- Carries a tilting camera on four soft dampers above a drone's main plate.
- Datum: on the plate's top face, midway below the tilt axis; x sideways, y rearward, z up, mm.
- Tilt axis: along x at z = 3.5. The camera's bezel is 16.2 wide over two flat pads of 4.4 diameter, and its back lies 2.8 behind the axis. An M2 screw enters from each side.
- Tilt: level to 30° up, ending on solid stops.
- Dampers at (±13.4, -6.4) and (±3.7, 11.4). Each has a groove 4 in diameter and 1.2 wide, starting at z = 4.5.
- Canopy posts, 3.6 thick, at (±9.6, 13.7), may catch the pod in a crash.
- A fixed USB board lies behind the pod at z = 4.6 to 5.6. Its front edge is at y = 19.7, with a tongue in the middle, 7.4 wide, that reaches y = 16.3.
- Load: 11 N rearward on the camera when the craft meets a wall.
- Damp air; 20,000 a year.

The dampers' grooves fix a flat deck, 1.2 mm thick, which lies above the tilt axis. So I hang two cheeks from the deck down to the axis and let the camera sit between them. They are 3.9 mm thick and end 1.3 mm above the level of the plate's top face. The side screws clamp them on the bezel's pads, and friction holds the angle.

Behind the bezel a shoulder on each side has two faces. The lower one stops the camera at level, the upper one at 30 degrees.

The dampers alone could tear in a crash. Ears before and behind each canopy post leave 1 mm of free travel, then take over. With 11 N rearward, each side bears 5.5 N on a narrow face, which has to be tested.

It is a PA6 moulding, parted in the deck, with a slide for each pivot hole. The deck is forked at the front to leave the lens clear.

The model, in build123d:

```python
"""Cradle. The brief's datum lies at (0, -50, 23) here; the axes point the same way."""

from functools import cache
from math import radians, tan
from build123d import *

PLATE_Z, PLATE_T = 21, 2
TOP = PLATE_Z + PLATE_T
DRAFT = 0.6  # degrees, on the web that joins each cheek to its stop
M2_CLEAR = 2.2
POST_X, POST_Y, POST_D = 9.6, -36.3, 3.6
PIVOT_Y = -50
PIVOT_Z = 26.5
TILT_MAX = 30
BEZEL_HALF = 8.1
BEZEL_BACK = -2.8
BALL_H = 4.5
DAMPER_NECK = 4
DAMPERS = [(13.4, -56.4), (-13.4, -56.4), (3.7, -38.6), (-3.7, -38.6)]
CRADLE_Z, CRADLE_T = TOP + BALL_H, 1.2
CRADLE_X, CRADLE_BOSS_D, RAIL_X, STOP_X = 12, 4.4, 11, 6.6
POD_TRAVEL, EAR_X, EAR_W = 1, 10.3, 1.9  # ears before and behind the canopy's posts stop the pod in a crash
FORK_X, FORK_HALF, TONGUE_Y = POST_X - POST_D / 2 - POD_TRAVEL, POST_D / 2 + POD_TRAVEL, -35.4
RIDGE_Y, RIDGE_W, RIDGE_H = -46.2, 1.2, 1.4
CRADLE_EDGE = [(FORK_X - EAR_W, TONGUE_Y, 0.8), (FORK_X - EAR_W, POST_Y + FORK_HALF + EAR_W, 1.5), (EAR_X, POST_Y + FORK_HALF + EAR_W, 0.5), (EAR_X, POST_Y + FORK_HALF, 0.3),
               (FORK_X, POST_Y + FORK_HALF, 2), (FORK_X, POST_Y - FORK_HALF, 2), (EAR_X, POST_Y - FORK_HALF, 0.5), (RAIL_X, -44.5, 2),
               (RAIL_X, -53, 0.5), (16.5, -53, 3), (16.5, -60.1, 1), (10.2, -60.1, 1), (10.2, -55.5, 1), (8.5, -53.5, 1), (8.5, -43.5, 0.5)]


def both_sides(half):
    """A closed outline from its half on +x."""
    return [*half, *((-p[0], *p[1:]) for p in reversed(half))]


def outline(corners):
    """A flat face through corners (x, y) or (x, y, radius)."""
    anticlockwise = sum(a[0] * b[1] - a[1] * b[0] for a, b in zip(corners, [*corners[1:], corners[0]])) > 0
    with BuildSketch() as face:
        Polygon(*(p[:2] for p in corners[::1 if anticlockwise else -1]), align=None)
        for x, y, *radius in corners:
            if radius:
                fillet(face.vertices().sort_by_distance((x, y, 0))[0], radius[0])
    return face.sketch


def drafted(face, z0, z1, draft=DRAFT):
    """The face at height z0, narrowing toward z1."""
    with BuildPart() as prism:
        with BuildSketch(Plane.XY.offset(z0)):
            add(face)
        extrude(amount=z1 - z0, taper=draft)
    return prism.part


def oblong(x0, x1, y0, y1, *radius):
    return outline([(x0, y0, *radius), (x1, y0, *radius), (x1, y1, *radius), (x0, y1, *radius)])


def tilt_stop():
    """The shoulder behind the bezel in (y, z): its lower face ends the tilt at level, its upper face at TILT_MAX."""
    back, top = -BEZEL_BACK, CRADLE_Z + CRADLE_T - PIVOT_Z
    knee = -back * tan(radians(TILT_MAX / 2))
    corners = [(back, -CRADLE_BOSS_D / 2), (back, knee), (back + (top - knee) * tan(radians(TILT_MAX)), top), (7, top), (6, -CRADLE_BOSS_D / 2)]
    return [(PIVOT_Y + y, PIVOT_Z + z) for y, z in corners]


@cache
def make_cradle():
    top, low, half = CRADLE_Z + CRADLE_T, PIVOT_Z - CRADLE_BOSS_D / 2, CRADLE_BOSS_D / 2
    with BuildPart() as cradle:
        with BuildSketch(Plane.YZ.offset(BEZEL_HALF)):  # the cheek that the pivot screw clamps
            add(outline([(PIVOT_Y - half - 0.05, top), (PIVOT_Y - half, low, half - 0.1), (PIVOT_Y + half, low, half - 0.1), (PIVOT_Y + half + 0.05, top)]))
        extrude(amount=CRADLE_X - BEZEL_HALF)
        add(drafted(oblong(8.5, RAIL_X - 0.8, PIVOT_Y, -44), top, low))
        with BuildSketch(Plane.YZ.offset(STOP_X)):
            Polygon(*tilt_stop(), align=None)
        extrude(amount=2.4)
        with BuildSketch(Plane.YZ.offset(8.5)):  # the ridge across the rail
            add(outline([(RIDGE_Y + side * RIDGE_W / 2, z, *r) for side, z, *r in ((-1.05, top), (1.05, top), (1, top + RIDGE_H, 0.5), (-1, top + RIDGE_H, 0.5))]))
        extrude(amount=RAIL_X - 8.5)
        mirror(about=Plane.YZ)
        with BuildSketch(Plane.XY.offset(CRADLE_Z)):
            add(outline(both_sides(CRADLE_EDGE)))
            with Locations(*DAMPERS):
                Circle(DAMPER_NECK / 2, mode=Mode.SUBTRACT)
        extrude(amount=CRADLE_T)
        with Locations((0, PIVOT_Y, PIVOT_Z)):
            Cylinder(M2_CLEAR / 2, 2 * CRADLE_X, rotation=(0, 90, 0), mode=Mode.SUBTRACT)
    return cradle.part


result = make_cradle()
```
